Where a 29 mm cable bundle leaves a robot's turning frame, this part leads it up and back into a free loop past the shoulder. It lies under a low cable saddle on a flat pad with two M6 threads 52 mm apart, where the arm passes so close above that only 4 mm of height is free, and the pad supports it for 20 mm outward from the saddle's centre. From that centre, with x back, y outward and z up, it offers a seat at (31, 154, 52) for a clamp block of 70 × 30 mm with two M6 through screws 52 mm apart, the cable there rising at 45° and pointing 40° back from straight outward; the loop pulls with up to 50 N as the arm moves, indoors, on 300 robots a year.

Only 4 mm of height is free under the saddle, which rules out a block or a casting there. A strip of 3 mm mild steel fits, and a single bend sets both cable angles: the bend line is skewed 40° in plan, and the tab rises 45° from it. The blank is laser cut, bent, tumbled and powder coated.

The bend lies 117 mm out from the saddle. The clamp's seat is centred 70 mm up the tab, which leaves 15 mm beyond it for the rest of the block. Both ends are 70 mm wide, as long as the clamp block, with 6.6 mm holes 52 mm apart. The underside of the tab is open, so nuts can be put on.

The pull of 50 N acts about 140 mm from the pad: 7 N m on 70 × 3² / 6 = 105 mm³ gives 67 MPa. Where the plan changes direction the strip narrows to about 53 mm, but the moment there is only about two thirds.

CAD program (CadQuery, mm):

```python
"""Loop bracket, drawn where it stands on the robot: the saddle's centre on the pad is FRAME_CLAMP, at (14, 132, 310), with x back, y outward and z up."""

import math
import cadquery as cq

X, Y, Z = cq.Vector(1, 0, 0), cq.Vector(0, 1, 0), cq.Vector(0, 0, 1)
CLEAR = {3: 3.4, 4: 4.5, 5: 5.5, 6: 6.6, 8: 9, 10: 11, 12: 13.5, 16: 18.5}


def polar(radius, angle, first=X, second=Y):
    return (first * math.cos(math.radians(angle)) + second * math.sin(math.radians(angle))) * radius


HARNESS_SEAL_AT = cq.Vector(14, 78, 333)
FRAME_CLAMP = cq.Vector(HARNESS_SEAL_AT.x, 132, 310)
CLAMP, CLAMP_SCREWS = (70, 30, 46), 52  # the split clamp block's size, and its screw spacing, which is that of DIN 3015 group 5
LOOP_SHEET, LOOP_REACH, LOOP_SKEW, LOOP_RISE, LOOP_TAB = 3, 117, 40, 45, 70


def folded(plane, back, on, rise, thick, depth):
    """The strip, bent with an inside radius of one thickness."""
    c, s = math.cos(math.radians(rise)), math.sin(math.radians(rise))
    half, inner, outer = thick / 2, thick, 2 * thick
    u, v = -1.5 * thick * math.tan(math.radians(rise / 2)), 1.5 * thick  # the bend's centre
    return (
        cq.Workplane(plane)
        .moveTo(-back, -half)
        .lineTo(u, -half)
        .tangentArcPoint((u + outer * s, v - outer * c), relative=False)
        .lineTo(on * c + half * s, on * s - half * c)
        .lineTo(on * c - half * s, on * s + half * c)
        .lineTo(u + inner * s, v - inner * c)
        .tangentArcPoint((u, half), relative=False)
        .lineTo(-back, half)
        .close()
        .extrude(depth)
    )


LOOP_BEND, LOOP_WAY = FRAME_CLAMP + cq.Vector(0, LOOP_REACH, LOOP_SHEET / 2), polar(1, LOOP_SKEW, Y, X)
LOOP_ACROSS, LOOP_SLOPE = LOOP_WAY.cross(Z), polar(1, LOOP_RISE, LOOP_WAY, Z)
LOOP_UP = LOOP_ACROSS.cross(LOOP_SLOPE)
LOOP_SEAT = cq.Plane(LOOP_BEND + LOOP_SLOPE * LOOP_TAB + LOOP_UP * (LOOP_SHEET / 2), LOOP_ACROSS, LOOP_UP)

wide, long = CLAMP[0] / 2, CLAMP[1] / 2
foot = [FRAME_CLAMP + cq.Vector(x, y, 0) for x, y in ((-wide, -long), (wide, -long), (wide, long))]
tab = [LOOP_BEND + LOOP_ACROSS * (hand * wide) + LOOP_WAY * along for hand in (1, -1) for along in (-long, 2 * LOOP_TAB)[::hand]]
blank = (
    cq.Workplane("XY", origin=(0, 0, FRAME_CLAMP.z))
    .polyline([(spot.x, spot.y) for spot in foot + tab])
    .close()
    .extrude(120)
    .edges("|Z")
    .fillet(5)
)

strip_plane = cq.Plane(LOOP_BEND - LOOP_ACROSS * 40, LOOP_WAY, LOOP_ACROSS)
bracket = folded(strip_plane, 150, LOOP_TAB + long, LOOP_RISE, LOOP_SHEET, 160).intersect(blank)
bracket = bracket.edges(cq.selectors.ParallelDirSelector(LOOP_UP)).fillet(5)

clamp_screws = [(-CLAMP_SCREWS / 2, 0), (CLAMP_SCREWS / 2, 0)]
bracket = bracket.cut(
    cq.Workplane("XY", origin=FRAME_CLAMP.toTuple()).pushPoints(clamp_screws).circle(CLEAR[6] / 2).extrude(60)
)
bracket = bracket.cut(
    cq.Workplane(LOOP_SEAT).pushPoints(clamp_screws).circle(CLEAR[6] / 2).extrude(-LOOP_SHEET)
)

result = bracket
```
